A vacuum valve joins its pipeline through a short flanged neck at each end. Distances run from the line flange's face.

- The flange is ISO 2861 KF40: 55 mm outside, 3 mm rim, back at 15°, recess 41.2 mm across and 2.5 mm deep for the centring ring.
- The clamp needs the first 10 mm behind the face.
- The far end stands in a 38.2 mm socket of the valve's end cap. The socket is 4 mm deep, with its floor at 35.2 mm. The joint is a weld made from inside.
- The valve's port is 31.75 mm; the neck must not narrow it.
- It carries a 3 kg valve hung between two flanges, up to 30 N m of bending when the valve's lever is worked, and 1 bar from outside.
- Corrosive gas, with bakes at 150 °C.

Make 800 a year from stock the shop can buy.

Welding and corrosive gas both point to 316L. The neck is turned from round bar, with the clamp taper and bore in one chucking so that they run true to each other.

The outside is 38.1 mm, which slips into the socket with 0.1 mm of play. A 0.5 mm chamfer leads it in. The 34.8 mm bore stays wider than the port and leaves a 1.65 mm wall, thin enough to weld from inside without a heavy bead. At 30 N m its bending stress is only about 18 MPa.

The 15° back of the flange runs down to the neck 5.3 mm behind the face, well within the clamp's 10 mm. A 0.8 mm radius there avoids a sharp corner where the flange bends the neck. The rim's two outer edges are rounded by 0.3 mm.

The model, in OpenSCAD:

```openscad
// Flanged tube. The KF40 face lies at x = 0.

$fn = 192;

EDGE = 0.3;  // broken edges
BODY_L = 49;
FACE_TO_FACE = 133;
CAP_T = 10.8;
TUBE_D = 38.1;
TUBE_BORE = 34.8;
SOCKET_DEPTH = 4;
TUBE_CHAMFER = 0.5;
// ISO 2861 KF40
KF_D = 55;
KF_RIM = 3;
KF_ANGLE = 15;
KF_RECESS_D = 41.2;
KF_RECESS = 2.5;
ROOT_R = 0.8;
KF_BACK = KF_RIM + (KF_D - TUBE_D) / 2 * tan(KF_ANGLE);
CAP_X = BODY_L / 2 + CAP_T;
TUBE_L = FACE_TO_FACE / 2 - CAP_X + SOCKET_DEPTH;

// Arc of radius r that rounds the corner p between its neighbours a and b
function fillet(a, p, b, r, steps = 16) =
    let (
        u = (a - p) / norm(a - p),
        v = (b - p) / norm(b - p),
        half = acos(u * v) / 2,
        inward = (u + v) / norm(u + v),
        centre = p + inward * r / sin(half),
        middle = atan2(-inward[1], -inward[0]),
        swing = sign(cross(u, v)) * (90 - half)
    )
    [for (i = [0 : steps])
        let (t = middle + swing * (1 - 2 * i / steps))
        centre + r * [cos(t), sin(t)]];

// Half section as [radius, distance from the KF face]
module section() {
    tube_end = [TUBE_D / 2, TUBE_L];
    root = [TUBE_D / 2, KF_BACK];
    rim_back = [KF_D / 2, KF_RIM];
    rim_front = [KF_D / 2, 0];
    recess_edge = [KF_RECESS_D / 2, 0];

    polygon(concat(
        [
            recess_edge,
            [KF_RECESS_D / 2, KF_RECESS],
            [TUBE_BORE / 2, KF_RECESS],
            [TUBE_BORE / 2, TUBE_L],
            tube_end - [TUBE_CHAMFER, 0],
            tube_end - [0, TUBE_CHAMFER]
        ],
        fillet(tube_end, root, rim_back, ROOT_R),
        fillet(root, rim_back, rim_front, EDGE),
        fillet(rim_back, rim_front, recess_edge, EDGE)
    ));
}

module tube() {
    rotate([0, 90, 0])
        rotate_extrude()
            section();
}

tube();
```
